- While a switch box's cover is open, this part bars the handle from switching on. The closing cover frees it.
- Datum: y from the box's load end, z from its outer back. The part runs on the inside of a side wall.
- Guides: two 6 mm pins at y 261, z 36 and 88.
- Cover: shut, its inside is at z 110.5 and holds the part 10 mm down. A spring pulls it up from y 288, z 39.5, 4.5 mm off the wall.
- Handle's drive pin: 10 mm across, at OFF centred on y 220.7, z 42.8. It moves towards the load end, 22 mm about y 215, z 64. It must always be able to return to OFF.
- A turning cam leaves 3.5 mm beside the wall there.
- Fixed stop: 2.5 mm thick, face at y 205.1, z 20 to 36, corners rounded 1 mm.
- Load: 200 N, 117 mm out on the handle.
- Indoors, 2,000 a year.

The pin presses hard here, because it sits close to the handle's axis: 200 × 117 / 21.3 = 1,100 N. The guide pins shouldn't take that, so a nose fills the space between drive pin and fixed stop, with 0.3 mm free at each side. With both slots 6.3 mm wide, the guide pins would still take it: the slide would meet them after 0.15 mm, before the nose reaches the stop. So the lower slot is 7 mm wide, with the extra 0.7 mm all towards the spring. The nose reaches the stop while the lower pin still has 0.55 mm free. Widened to both sides, the slot would let the spring lean the nose under the drive pin, where it could catch on its way up. The upper slot stays 6.3 mm wide, as more play there would let the spring tip the slide and lower the nose. The slide meets the upper pin 0.15 mm before the stop, and its 14 mm high arm bends by that much. The lower pin stays free, and the upper one only keeps the slide from tipping, with 1,100 × 7.75 / 53 = 160 N. That leaves 940 N for the stop.

The plate is 3 mm S235, which fits the 3.5 mm beside the cam. With the wider slot it bears on the stop at 940 / (14 × 2.4) = 28 MPa on average, and hardest at the top edge. The pin pushes 7.75 mm above the flat of the stop's face and bends the 10 mm nose to 1,100 × 7.75 / 50 = 170 MPa, below yield.

With the cover open the nose reaches z = 45 and blocks the pin. Pushed down 10 mm, it passes 2 mm under the pin's lowest point. Its far side is a ramp, so a returning pin presses the slide down and gets back to OFF.

Two slots, 16 mm long on the 6 mm pins, give the 10 mm of travel. The spring's lug leans 12° off the wall to bring its hole in line with the spring.

It is cut by laser with one bend, then zinc plated.

The model, in OpenSCAD:

```openscad
// Interlock slide, drawn in its upper place, with the cover open.
// x is the brief's y less 261, y is the brief's z, and z runs towards the wall.

$fn = 96;

DEPTH = 110;
PLATE = 3;  // steel of the mechanism
COVER_LIFT = 0.5;
LATCH_SPRING_Y = 288;
LATCH_SPRING_Z = 39.5;
SLIDE_Y = 261;
SLIDE_PIN_ZS = [36, 88];
SLIDE_TRAVEL = 10;
NOSE_YS = [205.4, 215.4];
NOSE_Z = 45;
PIN_D = 6;
STOP_PLAY = 0.7;  // widens the lower slot, so that the nose reaches the fixed stop

top = DEPTH + COVER_LIFT + SLIDE_TRAVEL;
back = NOSE_YS[0] - SLIDE_Y;
nose = NOSE_YS[1] - SLIDE_Y;
lug = LATCH_SPRING_Y - SLIDE_Y;
knee = 13;
lean = 12;
eye = LATCH_SPRING_Z - 0.5;  // the spring's lug leans off the wall

function polar(r, angle) = r * [cos(angle), sin(angle)];

// A rectangle from edge to edge.
module patch(x0, x1, y0, y1) {
    translate([x0, y0]) square([x1 - x0, y1 - y0]);
}

// Rounds all corners, inner and outer.
module rounded(r) {
    offset(r = r) offset(delta = -r)
        offset(r = -r) offset(delta = r)
            children();
}

module slot(length, d) {
    hull()
        for (y = [-1, 1] * (length - d) / 2)
            translate([0, y]) circle(d = d);
}

module outline() {
    difference() {
        rounded(1) {
            patch(-8, 8, 19, top);
            patch(back, 0, 19, 33);
            // the ramp never bars switching off
            polygon([[back, 19], [nose, 19], [nose, NOSE_Z], [nose - 2, NOSE_Z], [back, NOSE_Z - 6.5]]);
        }
        for (z = SLIDE_PIN_ZS)
            translate([0, z + SLIDE_TRAVEL / 2])
                slot(SLIDE_TRAVEL + PIN_D, PIN_D + 0.3);
        // only towards the spring, to keep the nose clear of the drive pin
        translate([0, SLIDE_PIN_ZS[0] + SLIDE_TRAVEL / 2])
            hull()
                for (x = [0, STOP_PLAY])
                    translate([x, 0]) slot(SLIDE_TRAVEL + PIN_D, PIN_D + 0.3);
    }
}

// A strip of thickness t that bends down at the knee, with inside radius r.
module bent(start, length, t, r, width) {
    centre = [knee - r * tan(lean / 2), -r];
    tip = [knee, 0] + polar(length, -lean);
    steps = 4;
    rotate([90, 0, 0])
        linear_extrude(width, center = true)
            polygon(concat(
                [[start, 0]],
                [for (i = [0 : steps]) centre + polar(r, 90 - lean * i / steps)],
                [tip, tip + polar(t, 90 - lean)],
                [for (i = [steps : -1 : 0]) centre + polar(r + t, 90 - lean * i / steps)],
                [[start, t]]
            ));
}

module slide() {
    linear_extrude(PLATE) outline();
    difference() {
        translate([0, eye, 0]) bent(5, 19, PLATE, PLATE, 9);
        translate([knee, eye, 0])
            rotate([0, lean, 0])
                translate([lug - knee, 0, 0])
                    cylinder(d = 3, h = 4 * PLATE, center = true);
    }
}

slide();
```
